A portable recorder case gets thrown into vans. Its battery must stay put on the tray, whichever way up the case lands.

- Battery: 112 x 68 x 38 high, 0.57 kg, in a soft sleeve. It lies flat on the tray, on adhesive foam tape that keeps it from sliding across.
- Tray: 3 mm aluminium with M3 threads 68 to each side of the battery's middle, along its length.
- Room: 78 from the middle to the tray's edge, and 48 above the tray, where the keyboard begins.
- Shock: 20 g.
- Dry inside the case.
- The battery is changed every few years with a screwdriver.
- 400 a year.

At 20 g the battery pulls with 0.57 x 9.81 x 20 = 112 N. A hat-shaped strap over its middle holds that with two screws. It is laser-cut from 1.5 mm aluminium 5052-H32, which takes tight bends, and folded four times at 1.5 mm inside radius.

The legs stand 113 apart, 0.5 clear of each end of the battery, so they also stop it sliding lengthwise. The top lies 38 above the tray and touches the battery.

The strap is 40 wide, which spreads the force on the soft sleeve. Taken as a simple beam, the top sees 112 x 113 / 8 = 1,580 N mm on 15 mm³, or 105 MPa, about half the yield.

Each foot is 16 long with a 3.4 mm hole, 10 from the leg, where a screwdriver reaches it. The feet end 74 from the middle, inside the tray's edge.

The model, in OpenSCAD:

```openscad
// Battery strap.

$fn = 96;
eps = 0.01;

CLEAR = 3.4;  // M3, ISO 273

BATTERY = [112, 68, 38];
STRAP_T = 1.5;
STRAP_BEND = 1.5;
STRAP_W = 40;
STRAP_FOOT = 16;
STRAP_HALF = BATTERY[0] / 2 + 0.5;
STRAP_SCREWS = [for (k = [-1, 1]) [k * (STRAP_HALF + STRAP_T + 10), 0]];

x = STRAP_HALF;
top = BATTERY[2];
t = STRAP_T;
r = STRAP_BEND;

// Points of an arc about c, from angle a to angle b
function arc(c, radius, a, b, steps = $fn / 4) =
    [for (i = [0:steps]) c + radius * [cos(a + (b - a) * i / steps), sin(a + (b - a) * i / steps)]];

// Centres of the upper and lower bends
upper = [x - r, top - r];
lower = [x + t + r, t + r];

half = concat(
    arc(upper, r, 90, 0),
    arc(lower, r + t, 180, 270),
    [[x + t + STRAP_FOOT, 0], [x + t + STRAP_FOOT, t]],
    arc(lower, r, 270, 180),
    arc(upper, r + t, 0, 90)
);

module profile() {
    polygon(concat(half, [for (i = [len(half) - 1:-1:0]) [-half[i][0], half[i][1]]]));
}

difference() {
    rotate([90, 0, 0])
        linear_extrude(height = STRAP_W, center = true)
            profile();
    for (p = STRAP_SCREWS)
        translate([p[0], p[1], -eps])
            cylinder(h = t + 2 * eps, d = CLEAR);
}
```
